How fast a pipette's plunger rises depends on this slider, which throttles 1.6 ml of air entering a damper cylinder: a finger sets the draw from below 1 s to above 2 s, and the setting must stay. It turns round the 16 mm cylinder inside a handle bore that is 19.2 mm wide at the bottom and widens upward at 0.55° a side, between a ledge at height 0 and a boss at 18 mm, and is lowered in from above, before the cylinder; the finger reaches it through a slot 5.6 mm high, centred at 11.3 mm, which runs from 56° on one side of the air port to 29° on the other, should stay covered, and opens at the handle's surface 12.1 mm from the axis. Around the 0.8 mm port, also at 11.3 mm, lies a rubber O-ring of 2 mm bore and 1.5 mm cord, on a floor 6.93 mm from the axis; 20,000 a year are needed, wiped with ethanol.

The throttle is a 30° vee groove inside a curved shell, which lies on the O-ring. Air can reach the port only along that groove. It is 0.25 mm deep over the port at the fast end and 0.10 mm at the slow end. I estimate draws of 0.5 to 3 s, to be tested. At 0.13 mm wide, the groove is too narrow for the rubber to fill.

The shell's inner radius of 8.15 mm squeezes the 1.5 mm cord to 1.22 mm, or 19%. That seals it, and the friction keeps the setting.

The shell spans 160°, which covers the slot at both ends of the tab's 73° travel. Being less than half a ring, it can also shift 2.4 mm sideways, so that the tab clears the bore on the way in. The tab ends 0.2 mm below the handle's surface, away from knocks.

It is moulded in acetal. The mould's core forms the groove directly.

CAD program (build123d, mm):

```python
"""Rate slider. Z is the cylinder's axis, and the ledge, the brief's height 0, is at Z = 8."""

from math import radians, tan
from build123d import *

DRAFT = tan(radians(0.55))
LEDGE_Z = 8
LEDGE_R = 9.6
SLOT_Z = 19.3
SLOT_H = 5.6
TAB_HALF = 6
SLIDER_R = 8.15
THROTTLE, THROTTLE_ANGLE = 0.25, 30


def turned(*profile, mode=Mode.ADD, start=0, arc=360):
    """Revolves an outline of (radius, z) about Z."""
    with BuildSketch(Plane.XZ.rotated((0, 0, start))) as outline:
        Polygon(*profile, align=None)
    return revolve(outline.sketch, Axis.Z, arc, mode=mode)


def bore_r(z):
    return LEDGE_R + (z - LEDGE_Z) * DRAFT


z0, z1, h = LEDGE_Z + 0.1, SLOT_Z + 4, SLOT_H / 2 - 0.1
with BuildPart() as slider:
    turned((SLIDER_R, z0), (LEDGE_R - 0.05, z0), (bore_r(z1) - 0.05, z1), (SLIDER_R + 0.5, z1), (SLIDER_R, z1 - 1.2), start=-80, arc=160)
    turned((9, SLOT_Z - h), (10.6, SLOT_Z - h), (11.9, SLOT_Z - h + 0.3), (11.9, SLOT_Z + h - 0.3), (10.6, SLOT_Z + h), (9, SLOT_Z + h), start=-TAB_HALF, arc=2 * TAB_HALF)
    mouth = 0.4 * tan(radians(THROTTLE_ANGLE / 2))
    groove = turned((0, -mouth), (SLIDER_R - 0.4, -mouth), (SLIDER_R, 0), (SLIDER_R - 0.4, mouth), (0, mouth), mode=Mode.PRIVATE)
    add(Rot(0, 0, -15) * Pos(THROTTLE, 0, SLOT_Z) * groove, mode=Mode.SUBTRACT)

result = slider.part
```
